In a toy's wheel drive, the last gear hands its torque to the axle through a slipping clutch, so that a dog can hold the wheel. Datum: the axle's thrust collar; distances run from it toward the motor.

- Axle: 4.9 mm across; collar 8 mm across. The gear turns on the axle only while the clutch slips.
- Driving pinion: acetal, 10 teeth, module 0.6, 20°, shifted out by 0.4 module; centres 18 mm apart, teeth from −0.3 to 4.1 mm. Ratio 5:1.
- The next gear's rim starts at 4.1 mm and overlaps this one.
- Clutch ring: acetal, pressed on with 13 N. Its six teeth are 0.7 mm high, between radii 4.4 and 6.0 mm, with flanks at 25° to the face and tips 0.9 mm wide. The ring's flat face stands at 3.8 mm.
- Slip at 0.04 to 0.06 N m; 120 rpm.
- Case wall at radius 16.1 mm.
- Greased and closed in; 200,000 a year.

Five to one against ten teeth makes 50 teeth, and the pinion's shift is taken back here, so the centres stay at 18 mm. At slip the teeth carry 60 N mm / 15 mm = 4 N, which is little for plastic. I choose PA6 because both mates are acetal, and unlike plastics wear each other less.

The gear is 3.7 mm thick. That uses the pinion's width and stays 0.4 mm short of the neighbouring rim.

Its inner face carries six grooves for the clutch, 0.7 mm deep where the teeth reach in by 0.6 mm, so the flanks touch before the floors do. They run past the teeth by 0.2 mm at the inner end and 0.5 mm at the outer.

The outer face is hollowed by 1.7 mm between hub and rim, which keeps the moulding's walls more even so that it stays round. The hub is left at full height, 8.6 mm across, to run against the collar. The bore is 5.05 mm, free on the axle.

The part in build123d (millimetres):

```python
"""Output gear. z runs along the axle, away from the motor; the thrust collar's face is at z = 11.8."""

from math import acos, atan2, cos, degrees, pi, radians, tan
from build123d import *

DRAFT = 0.7
PLAY = 0.2  # between mouldings that slide
MOTOR_DROP = -16
PINION_TEETH = 10
MIDDLE_TEETH = 40
OUTPUT_TEETH = 50
FINE, COARSE, SHIFT, BACKLASH, PRESSURE = 0.5, 0.6, 0.4, 0.12, radians(20)
OUTPUT_FROM, OUTPUT_TO = 8.1, 11.8
CROWN_AT = Vector(12.5, MOTOR_DROP)
SECOND_CENTRES = FINE * (PINION_TEETH + MIDDLE_TEETH) / 2
THIRD_CENTRES = COARSE * (PINION_TEETH + OUTPUT_TEETH) / 2
MIDDLE_ANGLE = degrees(atan2(CROWN_AT.Y, CROWN_AT.X) + acos((THIRD_CENTRES**2 + CROWN_AT.length**2 - SECOND_CENTRES**2) / (2 * THIRD_CENTRES * CROWN_AT.length)))
OUTER_BUSH = (5, 9, 5)
COLLAR_D = 8
RING_D = 12.6
DOGS = 6
DOG_H = 0.6
DOG_TIP = 0.9
DOG_FLANK = 65
DOG_IN = 4.4


def post(d, start, end, draft=DRAFT):
    """A round post or hole on the z axis, d across at start and widening by the draft toward end."""
    far = d + 2 * abs(end - start) * tan(radians(draft))
    base = Plane((0, 0, start), z_dir=(0, 0, end - start), x_dir=(1, 0, 0))
    return Solid.make_cone(d / 2, far / 2, abs(end - start), base) if draft else Solid.make_cylinder(d / 2, abs(end - start), base)


def involute(angle):
    return tan(angle) - angle


def half_tooth(module, teeth, shift, thinning, r):
    """Half the angle of an involute tooth at radius r."""
    base = module * teeth / 2 * cos(PRESSURE)
    thick = module * (pi / 2 + 2 * shift * tan(PRESSURE)) - thinning
    return thick / (module * teeth) + involute(PRESSURE) - involute(acos(min(base / r, 1)))


def spur(module, teeth):
    """A spur gear's outline with a tooth on +x. Pinions are shifted out; the wheels are shifted in and carry the backlash."""
    pinion = teeth == PINION_TEETH
    shift, thinning = (SHIFT, 0) if pinion else (-SHIFT, BACKLASH)
    pitch = module * teeth / 2
    tip, root = pitch + module * (shift + (0.85 if pinion else 1)), pitch + module * (shift - 1.25)
    start = max(root, pitch * cos(PRESSURE))

    def point(k, side, r):
        return Vector(r, 0).rotate(Axis.Z, 360 * k / teeth + side * degrees(half_tooth(module, teeth, shift, thinning, r)))

    edges = []
    for k in range(teeth):
        for side in (-1, 1):
            edges.append(Edge.make_three_point_arc(*(point(k, side, r) for r in (start, (start + tip) / 2, tip))))
            if start > root:
                edges.append(Edge.make_line(point(k, side, root), point(k, side, start)))
        edges.append(Edge.make_line(point(k, -1, tip), point(k, 1, tip)))
        edges.append(Edge.make_line(point(k, 1, root), point(k + 1, -1, root)))
    return Face(Wire(edges))


def dog(inner, outer, high):
    """One tooth of the overload clutch, standing on the clutch ring and reaching into the output gear's inner face."""
    flank = tan(radians(DOG_FLANK))
    halves = [(DOG_TIP / 2 + (DOG_H - z) * flank, OUTPUT_FROM + z) for z in (-0.15, high)]
    return Solid.extrude(Face(Wire.make_polygon([(inner, y, z) for y, z in halves] + [(inner, -y, z) for y, z in reversed(halves)])), (outer - inner, 0, 0))


with BuildPart() as gear:
    extrude(Pos(0, 0, OUTPUT_FROM) * Rot(0, 0, MIDDLE_ANGLE + 180 / OUTPUT_TEETH) * spur(COARSE, OUTPUT_TEETH), OUTPUT_TO - OUTPUT_FROM, dir=(0, 0, 1))
    with BuildSketch(Plane.XY.offset(OUTPUT_TO)):
        Circle(12.3)
        Circle(COLLAR_D / 2 + 0.3, mode=Mode.SUBTRACT)
    extrude(amount=-1.7, mode=Mode.SUBTRACT)
    with PolarLocations(0, DOGS):
        add(dog(DOG_IN - PLAY, RING_D / 2 + PLAY, DOG_H + 0.1), mode=Mode.SUBTRACT)
    add(post(OUTER_BUSH[0] + 0.05, OUTPUT_FROM - 1, OUTPUT_TO + 1, 0), mode=Mode.SUBTRACT)

result = gear.part
```
